Two rails carry the live interior of a panelboard off the back of its steel box. This is the right-hand one. The interior with its steel cover weighs about 10 kg.

Datum: the box's centre line, x to the right, y up from mid-height.

- Two 1/4-20 studs rise from the box's back at x = 131, y = ±410. Their nuts have 14.6 mm flanges.
- Mouldings rest on the rail 18 above the back, from x = 88 to 112. One of them, the neutral bar's support, runs on out to x = 162 from y = 206.5 to 400.5.
- 10-32 thread-rolling screws come from the front: at x = 96, y = 352.5, 320.5, 284.5, 260.5 and -257.5; at x = 105, seven at 57.15 pitch about y = -21.5; at x = 108, y = 196 and -239.
- Accessory kits use x = 96, y = 400, -324, -362 and -400.
- The rail earths the brackets screwed to it.
- Room inside the box: 962 high, but 921 on the back, between the flanges of the end walls.

Yearly need: 4,000.

The screws need a shelf 18 mm above the back, and the nuts must be reached beside the mouldings. A Z section does both with two bends: the upper flange starts at x = 88, and the lower one runs out to x = 138.5. Its flat begins at 123.5, just clear of the edge of the nut's flange at 123.7.

It is 2 mm galvanised steel, punched on a turret and bent on a brake. The zinc stays bare, so nuts and screws make an earth connection without masking.

Every screw hole is a 4.4 mm pilot with a collar drawn down 1.3 mm. That gives 3.3 mm of thread, about four turns of 10-32, with no loose nuts. The two stud holes are slots, 11 x 7 mm, long in y, so the rail can shift about 2 mm each way on its studs. At 838 mm long it spans both studs.

The part in FreeCAD (millimetres):

```python
"""Right rail. Origin: the box's centre line at mid-height, level with the rail's top, 18 above the back; z toward the front."""

import FreeCAD as App
import Part
from FreeCAD import Vector

PILOT_10 = 4.4
COLLAR_H = 1.3
STUD_X = 131
STUD_Y = 410
POLE, ROWS = 19.05, 21  # 3/4 in plug-on and bolt-on branch breakers
STACK_Y, STACK_HALF = -21.5, POLE * ROWS / 2
FIX_Y = 217.5
RAIL_L, RAIL_T, RAIL_H, RAIL_IN, RAIL_WEB, RAIL_OUT = 838, 2, 18, 88, 120.5, 138.5
STUD_SLOT, KIT_HOLE_YS = (11, 7), (-400, -362, -324, 400)  # for studs and accessory kits
BRACKET_SCREW_X = 108
MODULE = 3 * POLE
MODULE_YS = [k * MODULE for k in range(3, -4, -1)]
BASE_HALF = 90
MODULE_HALF = 98
BASE_SCREW_X, MODULE_SCREW_X = BASE_HALF + 6, MODULE_HALF + 7
END_BASE_EAR = 36
LUG_BASE_EAR = 106
SUPPORT_SCREWS = (82, 142, 174)


def bend(shape, corners, radius):
    """Round the edges that run along y through these (x, z) corners."""
    places = [Vector(x, 0, z) for x, z in corners]
    edges = [e for e in shape.Edges if any(e.CenterOfMass.distanceToPoint(p) < 0.01 for p in places)]
    return shape.makeFillet(radius, edges)


def discs(d, places, z0, z1):
    return [Part.makeCylinder(d / 2, z1 - z0, Vector(x, y, z0)) for x, y in places]


def collars(shape, places, d, t, z, h=COLLAR_H):
    """Holes with a collar drawn down from the underside z of sheet t."""
    shape = shape.multiFuse(discs(d + t, places, z - h, z)).removeSplitter()
    return shape.cut(discs(d, places, -RAIL_H, RAIL_H))


def slot(x, y, length, width, z0, z1):
    """Slot along y, cut from z0 to z1."""
    r, c = width / 2, (length - width) / 2
    a, b = Vector(x + r, y - c, z0), Vector(x + r, y + c, z0)
    p, q = Vector(x - r, y + c, z0), Vector(x - r, y - c, z0)
    wire = Part.Wire([
        Part.LineSegment(a, b).toShape(),
        Part.Arc(b, Vector(x, y + c + r, z0), p).toShape(),
        Part.LineSegment(p, q).toShape(),
        Part.Arc(q, Vector(x, y - c - r, z0), a).toShape(),
    ])
    return Part.Face(wire).extrude(Vector(0, 0, z1 - z0))


WEB_IN, WEB_OUT = RAIL_WEB - RAIL_T / 2, RAIL_WEB + RAIL_T / 2
RAIL_SECTION = [
    (RAIL_IN, 0), (WEB_OUT, 0), (WEB_OUT, RAIL_T - RAIL_H), (RAIL_OUT, RAIL_T - RAIL_H),
    (RAIL_OUT, -RAIL_H), (WEB_IN, -RAIL_H), (WEB_IN, -RAIL_T), (RAIL_IN, -RAIL_T),
]
EAR_YS = [STACK_HALF + LUG_BASE_EAR, -STACK_HALF - END_BASE_EAR, *(STACK_HALF + y for y in SUPPORT_SCREWS)]
RAIL_HOLES = [(x, STACK_Y + y) for x, ys in ((BASE_SCREW_X, EAR_YS), (MODULE_SCREW_X, MODULE_YS), (BRACKET_SCREW_X, (FIX_Y, -FIX_Y))) for y in ys]
RAIL_HOLES += [(BASE_SCREW_X, y) for y in KIT_HOLE_YS]

outline = [Vector(x, -RAIL_L / 2, z) for x, z in RAIL_SECTION]
part = Part.Face(Part.makePolygon(outline + outline[:1])).extrude(Vector(0, RAIL_L, 0))
part = bend(part, [(WEB_OUT, 0), (WEB_IN, -RAIL_H)], 2 * RAIL_T)
part = bend(part, [(WEB_IN, -RAIL_T), (WEB_OUT, RAIL_T - RAIL_H)], RAIL_T)
part = collars(part, RAIL_HOLES, PILOT_10, RAIL_T, -RAIL_T)
part = part.cut([slot(STUD_X, y, *STUD_SLOT, -RAIL_H, 0) for y in (STUD_Y, -STUD_Y)])

result = part
Part.show(result)
```
